This is the cover of an EEG amplifier worn on a chest band. Datum: the underside of its base, at the centre; z away from the body.
- Base: 58 x 50 mm, 4 mm corners, 2 mm thick, with a spigot of 54.2 x 46.2 mm rising to z = 3.5. On the +x side, at y = -11.5, a tongue 6.4 mm wide and 1.6 mm thick stands flush with the base's edge. It rises to z = 10.7, and its hollowed top carries the lead's grommet.
- Board: 52 x 44 mm, top at z = 11.1. Four 2.2 mm tapping screws come up through it at (±22.5, ±18.5), to z = 15.6, and must hold cover, board and base together.
- The cap's plug, 18 x 8 mm, enters the +y side at x = 0, z = 15.1. Two M2.5 screws at x = ±13.5 hold it, and are undone after each session.
- A 5 mm lead leaves the +x side at y = -11.5, z = 13.2. Its grommet has a groove 7 mm across for a 1.6 mm wall. The lead is fitted before the cover.
- Height at most 25 mm.
- 20 a year.

The cover is a box with 1.6 mm walls, as the grommet's groove asks, and its top lies at z = 21. Inside it clears the base's spigot by 0.3 mm a side.

Four posts of 5.4 mm reach down from the roof to the board's top. The tapping screws bite 4.5 mm into them, so one set of screws clamps base, board and cover.

The plug's screws are undone after every session, and threads in plastic would wear out. So two bosses beside the 18.6 x 8.5 mm opening take metal inserts.

The lead is already in place when the cover goes on. Its 7 mm hole therefore runs down to the rim as an open slot, which slides over the grommet. Below the grommet the base's tongue fills the slot, with 0.3 mm of play a side.

The side openings and the bosses' holes would need slides in a mould. Sintered PA12 gives them without tooling or supports. The top edges are rounded by 1.6 mm.

The model, in build123d:

```python
"""Amplifier case."""

from build123d import *

INSERT_L = 5
PCB = 1.6
AMP, AMP_R, AMP_WALL, AMP_BASE = (58, 50, 21), 4, 1.6, 2
AMP_BOARD_Z = 9.5
AMP_HOLES = [(x * 22.5, y * 18.5) for x in (-1, 1) for y in (-1, 1)]
AMP_PORT = (18, 8)
CAP_SCREW_PITCH = 27
CAP_BOSS = 7.6
AMP_PORT_Z, AMP_LEAD_Y, AMP_LEAD_Z, AMP_OUTLET_D = AMP_BOARD_Z + PCB + AMP_PORT[1] / 2, -11.5, AMP_BOARD_Z + PCB + 2.1, 7


def discs(points, d, z):
    with BuildSketch(Plane.XY.offset(z)) as sketch:
        with Locations(*points):
            Circle(d / 2)
    return sketch.sketch


AMP_OUTLET_AT = Pos(AMP[0] / 2, AMP_LEAD_Y, AMP_LEAD_Z) * Rot(0, 90, 0)
AMP_INLET_AT, CAP_SCREWS = Pos(0, AMP[1] / 2, AMP_PORT_Z) * Rot(-90, 0, 0), [(way * CAP_SCREW_PITCH / 2, 0) for way in (-1, 1)]

with BuildPart() as case:
    with BuildSketch(Plane.XY.offset(AMP_BASE)):
        RectangleRounded(*AMP[:2], AMP_R)
    extrude(amount=AMP[2] - AMP_BASE)
    fillet(case.edges().group_by(Axis.Z)[-1], AMP_WALL)
    with BuildSketch():
        RectangleRounded(AMP[0] - 2 * AMP_WALL, AMP[1] - 2 * AMP_WALL, AMP_R - AMP_WALL)
    extrude(amount=AMP[2] - AMP_WALL, mode=Mode.SUBTRACT)
    extrude(discs(AMP_HOLES, 5.4, AMP_BOARD_Z + PCB), AMP[2] - AMP_BOARD_Z - PCB - 1)
    extrude(discs(AMP_HOLES, 1.7, AMP_BOARD_Z + PCB), 6, mode=Mode.SUBTRACT)
    with Locations([(x, AMP[1] / 2 - AMP_WALL, AMP[2] - AMP_WALL) for x, _ in CAP_SCREWS]):  # bosses for the inserts that hold the cap's plug
        Box(CAP_BOSS, INSERT_L + 1, AMP_PORT[1], align=(Align.CENTER, Align.MAX, Align.MAX))
    with Locations(AMP_INLET_AT):
        Box(AMP_PORT[0] + 0.6, AMP_PORT[1] + 0.5, 3 * AMP_WALL, mode=Mode.SUBTRACT)
        with Locations(CAP_SCREWS):
            Hole(1.75, 2 * INSERT_L)
    with Locations(AMP_OUTLET_AT):
        Cylinder(AMP_OUTLET_D / 2, 3 * AMP_WALL, mode=Mode.SUBTRACT)
        Box(AMP_LEAD_Z, AMP_OUTLET_D, 3 * AMP_WALL, align=(Align.MIN, Align.CENTER, Align.CENTER), mode=Mode.SUBTRACT)

result = case.part
```
